On the cable's side of a pool cleaner, an outer cover guards the belt drive and holds the outer ends of its shafts. Positions are (x ahead of the machine's middle, height above the floor), with depth d outward from the middle plane. Four 4.2 mm screws come from the side frame at (±85, 50) and (±108, 138), d 172. A 15 × 28 × 7 bearing sits at (0, 121), d 181.5 to 188.5, within the top pulley, whose 34.6 mm hollow turns round the bearing's seat out to d 185, and loads the cover with up to 90 N in a jam; idlers at (±61, 101) end at d 184.5 and must not slide off their 26 mm posts, which reach d 188. Axle brackets with 34 mm bosses at (±150, 42) reach d 191 and need steadying upright, though frame and cover may differ in length by 1 mm; 84 mm wheels turn from d 193. The lid shuts on the cover's top edge, whose flat ends lie at height 151. A strain relief bush for a 15 mm hole in a 3 mm wall enters at (−28, 153) and passes on 156 N. It lives in sun and pool water, 30,000 a year.

Sun and chlorinated water point to ASA, and the curved shell with its many seats to injection moulding. Walls are 3 mm.

The bearing's seat is moulded 0.2 mm loose with crush ribs, which take up the moulding's tolerance. Rings round the idler posts steady them and stop 0.5 mm short of the idlers, so nothing else need hold the idlers on.

The bracket bosses enter slots, not round holes. The slots are close in height and leave 1 mm each way along the cover, so lengthwise bearing and posts alone set its position. Behind the wheels the wall steps in to d 191.5, 1.5 mm clear of them.

The screw bosses open inward, so no heads show outside. Round the cable the wall becomes a flat pad 3 mm thick, with a recess behind it for the bush's barbs. A lip beside the belt runs down to height 11.

The part in FreeCAD (millimetres):

```python
"""Right cover."""

import math
import FreeCAD as App
import Part
from FreeCAD import Vector

AXLE_X, AXLE_H = 150, 42
DRIVE_H = 121
IDLER_X, IDLER_H = 61, 101
CABLE_X, CABLE_H = -28, 153
WALL = 3
DRAFT = 0.6
ROOT_R = 0.8  # at the roots of ribs and bosses; inside corners between walls have half the wall
SHUT_OFF = 3  # degrees of draft where a mould's halves shut on each other
PILOT = 3.3
BOSS = 9
BEARING_D = 28
BEARING_W = 7
BEARING_EDGE_R = 0.3  # of the bearing's outer ring, and the most that the corner of its seat may have
SEAT_PLAY, RIB_GRIP, LEAD_IN = 0.2, 0.2, 0.5  # on the diameter: a moulded seat is loose, and its crush ribs are tight
POST_D = 26
IDLER_Z1 = 184.5
OUTER_BEARING_Z = 181.5
FRAME_Z = 148
PANEL_Z, SILL_Z, WELL_Z, CREASE_H, SKIRT_H, COVER_DRAFT = 193, 204, 191.5, 137, 21, 3
APRON_H, END_DRAFT, REAR_APRON_H, REAR_DRAFT = 64, 10, 76, 21  # the rear end of a cover is swept further than its front
RIM_H = 151  # flat ends of the covers' top edge, on which the lid shuts
WAVE = [(140, RIM_H, 16), (76, 193, 75), (0, 162, 40)]
COVER_END = [(192, APRON_H - 14, 30), (191, 85, 60), (182, 120, 60), (168, RIM_H, 7)]
FENDER_FOOT = [(170, SKIRT_H, 12), (184, 52, 30), (182.5, 86, 60), (169, 129, 7), (140, 130, 50), (104, 114, 50), (63, 76, 4)]
FENDER_TOP = [(166, SKIRT_H + 1, 12), (178, 52, 30), (177, 86, 60), (169, 114, 7), (143, 114, 40), (113, 102, 50), (82, 56, 4)]
WELL = [(105, 0), (210, 0), (210, 70), (172, 88, 45), (105, 88, 45)]
GILLS = [(92, 97, 123), (84.5, 92, 115), (77, 88, 107)]  # height, from x, to x
LIP_X, LIP_H = 84, 11  # under the sill, beside the belt
DIMPLE_H = 152
DIMPLES = [(-49, 0, 9, 5.5), (0, -3, 8, 3), (45, 0, 9, 5.5)]  # x, rise, half length, half height
CABLE_HOLE = 15
CABLE_PAD_Z = 191.5
CABLE_PAD_T = 3
BRACKET_BOSS = 34
BRACKET_SLOT = 1  # each way along the cover, which the top pulley's bearing and the idlers' posts centre
COVER_SCREWS = [(85, 50), (108, 138)]
TOWER_Z = 172

XZ = App.Placement(Vector(0, 0, 0), App.Rotation(Vector(1, 0, 0), 90))
YZ = App.Placement(Vector(0, 0, 0), App.Rotation(Vector(1, 1, 1), 120))


def level(z):
    return App.Placement(Vector(0, 0, z), App.Rotation())


def tan(degrees):
    return math.tan(math.radians(degrees))


def mirrored(points):
    """The points on the other side of x = 0, in the order that continues an outline."""
    return [(-p[0], *p[1:]) for p in reversed(points) if p[0]]


def both_sides(points):
    return [*points, *mirrored(points)]


def box(x0, x1, y0, y1, radius=0):
    return [(x0, y0, radius), (x1, y0, radius), (x1, y1, radius), (x0, y1, radius)]


def moved_in(points, inset):
    """Corners moved to the left of their way, which is inward on an anticlockwise outline."""
    spots, out = [Vector(p[0], p[1], 0) for p in points], []
    for k, spot in enumerate(spots):
        ways = [(spot - spots[k - 1]).normalize(), (spots[(k + 1) % len(spots)] - spot).normalize()]
        left = [Vector(-way.y, way.x, 0) for way in ways]
        out.append(spot + (left[0] + left[1]) * (inset / (1 + left[0].dot(left[1]))))
    return out


def outline(points, plane, inset=0):
    """A wire through corners (x, y, corner radius), drawn in by inset."""
    if sum(a[0] * b[1] - b[0] * a[1] for a, b in zip(points, points[1:] + points[:1])) < 0:
        points = points[::-1]
    spots, bends = moved_in(points, inset), []
    for k, spot in enumerate(spots):
        come, go = (spot - spots[k - 1]).normalize(), (spots[(k + 1) % len(spots)] - spot).normalize()
        if points[k][2:] and points[k][2]:
            turn = math.atan2(come.cross(go).z, come.dot(go))
            radius = max(points[k][2] - inset * math.copysign(1, turn), 0.3)
            back = radius * math.tan(abs(turn) / 2)
            middle_of_arc = spot + (go - come).normalize() * (radius / math.cos(turn / 2) - radius)
            bend = [spot - come * back, middle_of_arc, spot + go * back]
        else:
            bend = [spot]
        bends.append([plane.multVec(p) for p in bend])
    edges = []
    for bend, following in zip(bends, bends[1:] + bends[:1]):
        if len(bend) == 3:
            edges.append(Part.Arc(*bend).toShape())
        edges.append(Part.LineSegment(bend[-1], following[0]).toShape())
    return Part.Wire(edges)


def drafted(points, z0, z1, draft=DRAFT, inset=0):
    """An extrusion from z0 that narrows toward z1."""
    return Part.makeLoft([outline(points, level(z), inset + abs(z - z0) * tan(draft)) for z in (z0, z1)], True, True)


def turned(points):
    return Part.Face(outline(points, XZ)).revolve(Vector(0, 0, 0), Vector(0, 0, 1), 360)


def post(diameter, z0, z1, draft=DRAFT):
    """A boss or core pin that has its diameter at z0 and narrows toward z1."""
    return turned([(0, z0), (diameter / 2, z0), (diameter / 2 - abs(z1 - z0) * tan(draft), z1), (0, z1)])


def pilot(diameter, mouth, end):
    """A cored hole for a thread-forming screw, with its lead-in."""
    lead = math.copysign(LEAD_IN, end - mouth)
    return turned([(0, mouth), (diameter / 2 + LEAD_IN, mouth), (diameter / 2, mouth + lead), (diameter / 2 - abs(end - mouth) * tan(0.55), end), (0, end)])


def crush_ribs(diameter, way, z0, z1, count=8, width=1):
    """Ribs on a journal (way 1) or in a seat (-1) for a part of this diameter, which comes on over z1."""
    tip, root = (diameter + way * RIB_GRIP) / 2, diameter / 2 - way * LEAD_IN
    one = across([(root, z0), (tip, z0), (tip, z1 - math.copysign(1, z1 - z0)), (root, z1)], XZ, width / 2)
    return [one.rotated(Vector(0, 0, 0), Vector(0, 0, 1), (k + 0.5) * 360 / count) for k in range(count)]


def across(points, plane, half, inset=0):
    """A profile on the plane, extruded to both sides of it."""
    way = plane.Rotation.multVec(Vector(0, 0, half))
    return Part.Face(outline(points, plane, inset)).translated(way * -1).extrude(way * 2)


def middle(edge):
    return edge.valueAt(edge.getParameterByLength(edge.Length / 2))


def corners(shape, way):
    """The sharp outside (way 1) or inside (-1) edges of a shape."""
    found = []
    for edge in shape.Edges:
        if edge.Degenerated:
            continue
        spot = middle(edge)
        normals = [face.normalAt(*face.Surface.parameter(spot)) for face in shape.ancestorsOfType(edge, Part.Face)]
        if len(normals) == 2 and normals[0].cross(normals[1]).Length > 0.5:
            # beside an inside corner, this point is in the material
            inside = shape.isInside(spot + (normals[0] - normals[1]) * 0.02, 1e-6, False)
            if inside == (way < 0):
                found.append(edge)
    return found


def rounded(form, radius, mouth):
    """A wall's outside or its hollow, with every edge rounded but those of its open end at z = mouth."""
    return form.makeFillet(radius, [edge for edge in corners(form, 1) if abs(middle(edge).z - mouth) > 0.1])


def top_edges(shape):
    return max(shape.Faces, key=lambda face: face.CenterOfMass.z).Edges


def cover_end(draft, inset):
    end = outline([(-20, 0), (176, 0), *COVER_END[:-1], COVER_END[-1][:2], (146, 200), (-20, 200)], level(FRAME_Z - 5), inset - 5 * tan(draft))
    return Part.Face(end).extrude(Vector(-tan(draft), 0, 1) * 70)


def fender(edge, z):
    """The fenders' outline at z; the rear one gives way with the cover's end."""
    short = (z - FRAME_Z) * (tan(REAR_DRAFT) - tan(END_DRAFT))
    return [*edge, *mirrored([(x - short * max(x - 100, 0) / 70, h, r) for x, h, r in edge])]


def cover_form(inset):
    edge_r, fender_r = {0: (2.5, 4), WALL: (WALL / 2, WALL / 2)}.get(inset, (0, 0))
    wells = [rounded(drafted(well, WELL_Z - inset, 210, -6, -inset), WALL / 2 + inset, 210) for well in (WELL, mirrored(WELL))]

    walls = drafted(both_sides([(230, SKIRT_H - 1), (230, RIM_H), *WAVE]), FRAME_Z - inset, 210, COVER_DRAFT, inset - inset * tan(COVER_DRAFT))
    ends = cover_end(END_DRAFT, inset).fuse(cover_end(REAR_DRAFT, inset).mirror(Vector(0, 0, 0), Vector(1, 0, 0)))
    walls = walls.common(ends)
    walls = walls.makeFillet(COVER_END[-1][2] - inset, [e for e in walls.Edges if abs(middle(e).x) > AXLE_X - 2 and middle(e).y > CREASE_H + 5 and e.Length > 50])

    # with the sill between them
    fenders = Part.makeLoft([outline(fender(edge, z), level(z - inset), inset * 0.75) for edge, z in ((FENDER_FOOT, SILL_Z - 18), (FENDER_TOP, SILL_Z))], True, True)
    if not inset:
        fenders = fenders.makeFillet(fender_r, top_edges(fenders))

    form = walls.common(across([(0, 140), (210, 140), (210, PANEL_Z - 16), (CREASE_H, PANEL_Z), (0, PANEL_Z)], YZ, 220, inset))
    if edge_r:
        form = form.makeFillet(edge_r, [e for e in corners(form, 1) if e.BoundBox.ZMin > 170])
    form = form.fuse(fenders).cut(wells)
    if not inset:
        form = form.makeFillet(WALL / 2, [e for e in corners(form, -1) if middle(e).z > PANEL_Z - 1])
    elif fender_r:
        form = form.makeFillet(fender_r, top_edges(form))
    return form


def under_cover():
    """The cover's walls end above the belt, which shows under them."""
    return drafted([(-230, -30), (230, -30), (230, APRON_H), (-AXLE_X, APRON_H), (-AXLE_X, REAR_APRON_H), (-230, REAR_APRON_H)], FRAME_Z - 9, WELL_Z - WALL + 0.1, SHUT_OFF + 0.2, -1.2)


def gills():
    return [drafted(box(*sorted((side * a, side * b)), h - 2.2, h + 2.2, 1.8), 208, 187, SHUT_OFF, -0.4) for h, a, b in GILLS for side in (-1, 1)]


def bracket_slot(x, h):
    r, z = (BRACKET_BOSS + SEAT_PLAY) / 2, WELL_Z - WALL - 1
    x0, x1 = x - BRACKET_SLOT, x + BRACKET_SLOT
    sides = [
        Part.LineSegment(Vector(x0, h - r, z), Vector(x1, h - r, z)),
        Part.Arc(Vector(x1, h - r, z), Vector(x1 + r, h, z), Vector(x1, h + r, z)),
        Part.LineSegment(Vector(x1, h + r, z), Vector(x0, h + r, z)),
        Part.Arc(Vector(x0, h + r, z), Vector(x0 - r, h, z), Vector(x0, h - r, z)),
    ]
    return Part.Face(Part.Wire([side.toShape() for side in sides])).extrude(Vector(0, 0, 2 * (WALL + 1)))


def dimple(x, rise, half_length, half_height):
    """An elliptic hollow in the panel's slope, with sides that open at 40 degrees."""
    slope = App.Placement(
        Vector(0, DIMPLE_H, PANEL_Z - 16 * (DIMPLE_H - CREASE_H) / (210 - CREASE_H)),
        App.Rotation(Vector(1, 0, 0), -math.degrees(math.atan2(16, 210 - CREASE_H))),
    )
    count, wires = 72, []
    for z, grow in ((-1.2, 0), (-1.2 + 3, 3 * tan(40))):
        points = []
        for k in range(count):
            c, s = math.cos(2 * math.pi * k / count), math.sin(2 * math.pi * k / count)
            out = Vector(half_height * c, half_length * s, 0).normalize()
            points.append(slope.multVec(Vector(x + half_length * c, rise + half_height * s, z) + out * grow))
        curve = Part.BSplineCurve()
        curve.interpolate(Points=points, PeriodicFlag=True, Parameters=[k / count for k in range(count + 1)])
        wires.append(Part.Wire([curve.toShape()]))
    return Part.makeLoft(wires, True, True)


def cover_shell():
    inner, ring = PANEL_Z - WALL, BEARING_D / 2 + 2.7
    fittings = [post(BOSS + 0.4, SILL_Z, TOWER_Z).translated(Vector(x, h, 0)) for x, h in both_sides(COVER_SCREWS)]
    for x in (IDLER_X, -IDLER_X):  # rings that steady the posts and keep the idlers on
        idler_ring = post(POST_D + 5, PANEL_Z, IDLER_Z1 + 0.5).cut(post(POST_D + 0.4, IDLER_Z1 + 0.5, PANEL_Z + 1))
        fittings.append(idler_ring.translated(Vector(x, IDLER_H, 0)))
    # the top bearing's ring, with the radius in its root
    bearing_ring = turned([(0, OUTER_BEARING_Z), (ring - 0.1, OUTER_BEARING_Z), (ring, inner + 0.05, ROOT_R), (ring + 1, inner + 0.05), (ring + 1, PANEL_Z), (0, PANEL_Z)])
    bearing_ring = bearing_ring.cut(bearing_seat(OUTER_BEARING_Z, 1, PANEL_Z + 1))
    fittings.append(bearing_ring.translated(Vector(0, DRIVE_H, 0)))
    for x in (-62, 0, 62):
        fittings.append(drafted(box(x - 1, x + 1, SKIRT_H - 4, 72), SILL_Z, inner + 1))
    middle_form = cover_form(WALL / 2)
    fittings = [fitting.common(middle_form) for fitting in fittings]

    cover = cover_form(0).cut(cover_form(WALL)).cut(under_cover())
    lip = drafted(box(-LIP_X, LIP_X, LIP_H, SKIRT_H + 1.5, 2), WELL_Z - WALL + 0.1, WELL_Z, COVER_DRAFT)
    root = [(SKIRT_H - 2, WELL_Z - 1), (SKIRT_H + 1.5, WELL_Z - 1), (SKIRT_H + 1.5, WELL_Z + 2), (SKIRT_H + 0.5, WELL_Z + 2), (SKIRT_H + 0.4, WELL_Z - 0.05, WALL / 2), (SKIRT_H - 2, WELL_Z - 0.05)]
    cover = cover.fuse(lip).fuse(across(root, YZ, LIP_X - 2)).removeSplitter()  # the radius in the lip's root

    # the roots of the fittings are the edges that neither they nor the shell had before
    old_edges = Part.makeCompound(cover.Edges + [e for fitting in fittings for e in fitting.Edges])
    cover = cover.fuse(fittings)
    drive = Part.Vertex(0, DRIVE_H, inner)
    roots = []
    for e in cover.Edges:
        if e.Degenerated or abs(middle(e).x) >= LIP_X + BOSS:
            continue
        if Part.Vertex(middle(e)).distToShape(old_edges)[0] < 0.001:
            continue
        if not ring - 0.1 < e.distToShape(drive)[0] < ring + 1:
            roots.append(e)
    cover = cover.makeFillet(ROOT_R, roots)

    cover = cover.cut([pilot(PILOT + 0.1, TOWER_Z, (SILL_Z if h < APRON_H else PANEL_Z) - WALL).translated(Vector(x, h, 0)) for x, h in both_sides(COVER_SCREWS)])
    cover = cover.cut(gills())
    # these slots steady the frame's axle brackets upright, and let the two mouldings differ in length
    cover = cover.cut([bracket_slot(x, AXLE_H) for x in (AXLE_X, -AXLE_X)])
    return cover.cut([dimple(*sizes) for sizes in DIMPLES])


def bearing_seat(mouth, way, end, diameter=BEARING_D, width=BEARING_W):
    """A bearing's drafted seat with its lead-in, ribs and shoulder, and the hole behind it."""
    r, floor = (diameter + SEAT_PLAY) / 2, mouth + way * width
    seat = turned([(0, mouth), (r + LEAD_IN, mouth), (r + width * tan(DRAFT), mouth + way * LEAD_IN), (r, floor, BEARING_EDGE_R), (r - 1.4, floor), (r - 1.5, end), (0, end)])
    return seat.cut(crush_ribs(diameter, -1, floor, mouth + way * 0.3))


cable = Vector(CABLE_X, CABLE_H, 0)
cover = cover_shell()
cover = cover.fuse([post(CABLE_HOLE + 6.5, CABLE_PAD_Z - 4, z, 3).translated(cable) for z in (CABLE_PAD_Z, CABLE_PAD_Z - 7)])
cover = cover.cut(post(CABLE_HOLE + 2.6, CABLE_PAD_Z - 9, CABLE_PAD_Z - CABLE_PAD_T, 3).translated(cable))  # room for the bush's barbs
cover = cover.cut(post(CABLE_HOLE + 0.1, CABLE_PAD_Z - CABLE_PAD_T, CABLE_PAD_Z + 4, 0).translated(cable))

result = cover
Part.show(result)
```
